Inside a robot's cabinet, a shelf with a fog basin stands on two legs. This is the rear one.

Datum: the steel floor's top, and the front faces of two bosses on the cabinet's back wall.
- Floor: M4 nuts at ±45 sideways, 10 mm behind the bosses' faces.
- Shelf: underside 273 up, with 4.5 mm holes at ±45, 12 mm in front of the faces. Its M4 screws come from above, and no hand reaches beneath.
- Bosses: at ±45, 223 up; M4 screws come through them from behind.
- A tray 42 high ends 4 mm in front of the faces; the back wall is 33 behind them, and its ledge, which stands 6 high on the floor, starts 18 behind them.
- Load: 25 N down at rest; a squeezed air gasket above the shelf adds 60 N forward and 50 N up at the leg's top.
- The shelf must not sway.
- 20 a year; damp air with traces of peroxide.

Floor nuts behind and shelf holes in front ask for a Z: one strip of 2 mm steel with two bends, laser-cut and painted against the damp air. The foot points back, clear of the tray, and the top points forward under the shelf.

Sway decides the rest. The leg is 120 mm wide with a 60 × 170 mm window. Fixed at both ends, even without the window, it would give 12 × 210,000 × 80 ÷ 273³ = 10 N/mm. With a front leg as stiff, 60 N would still move the shelf by 3 mm.

The bosses cure that. Screwed to them, the leg is free only over its top 50 mm. There 60 N bends it with 3 N m, which is at most 75 MPa in the two 30 mm strips beside the window.

Clinch nuts at the top and at the ties take the screws, since nobody can hold a loose nut there. The window saves 160 g.

The part in build123d (millimetres):

```python
"""Rear leg. z = 0 is the floor's top; y runs back from the upright's front face, so the bosses' faces lie at y = 2."""

from build123d import *

SHEET, BEND_R = 2, 2
CLEAR = {2: 2.4, 3: 3.4, 4: 4.5, 5: 5.5}
CLINCH_HOLE = {3: 4.2, 4: 5.4}
CHASSIS_Z = 79
CHASSIS_T = 6
CHASSIS_TOP = CHASSIS_Z + CHASSIS_T
POST_L = 160
FLOOR_Z = CHASSIS_TOP + POST_L
FLOOR_TOP = FLOOR_Z + SHEET
SHELF_Z = 520
LEG_H = SHELF_Z - FLOOR_TOP
LEG_W = 120
LEG_FLANGE = 19
FOOT_SCREW = 12
TOP_SCREW = 10
LEG_SCREW_X = 45
LEG_WINDOW = (60, 170)
TIE_Z = 470
LEFTWARD = (-1, 0, 0)
BACK = (0, 1, 0)
TIE_SCREWS = [(s * LEG_SCREW_X, TIE_Z) for s in (-1, 1)]


def folded(middle, plane):
    """The section of a bent sheet, from the corners of its middle line."""
    with BuildSketch(plane) as section:
        with BuildLine():
            FilletPolyline(*middle, radius=BEND_R + SHEET / 2)
        trace(line_width=SHEET)
    return section.sketch


LEG_LINE = [(LEG_FLANGE, SHEET / 2), (SHEET / 2, SHEET / 2), (SHEET / 2, LEG_H - SHEET / 2), (SHEET - LEG_FLANGE, LEG_H - SHEET / 2)]


def stand_leg(width, screw_x):
    """A Z-shaped leg: its foot points outward along +y, its top inward."""
    with BuildPart() as leg:
        extrude(folded(LEG_LINE, Plane.YZ), width / 2, both=True)
        with Locations((-screw_x, FOOT_SCREW), (screw_x, FOOT_SCREW)):
            Hole(CLEAR[4] / 2)
        with Locations((-LEG_SCREW_X, -TOP_SCREW), (LEG_SCREW_X, -TOP_SCREW)):
            Hole(CLINCH_HOLE[4] / 2)
    return leg.part


with BuildPart() as leg:
    add(stand_leg(LEG_W, LEG_SCREW_X))
    with BuildSketch(Plane((0, 0, LEG_H / 2), LEFTWARD, BACK)):
        RectangleRounded(*LEG_WINDOW, 10)
        with Locations(*[(x, z - FLOOR_TOP - LEG_H / 2) for x, z in TIE_SCREWS]):
            Circle(CLINCH_HOLE[4] / 2)
    extrude(amount=SHEET, mode=Mode.SUBTRACT)

result = leg.part
```
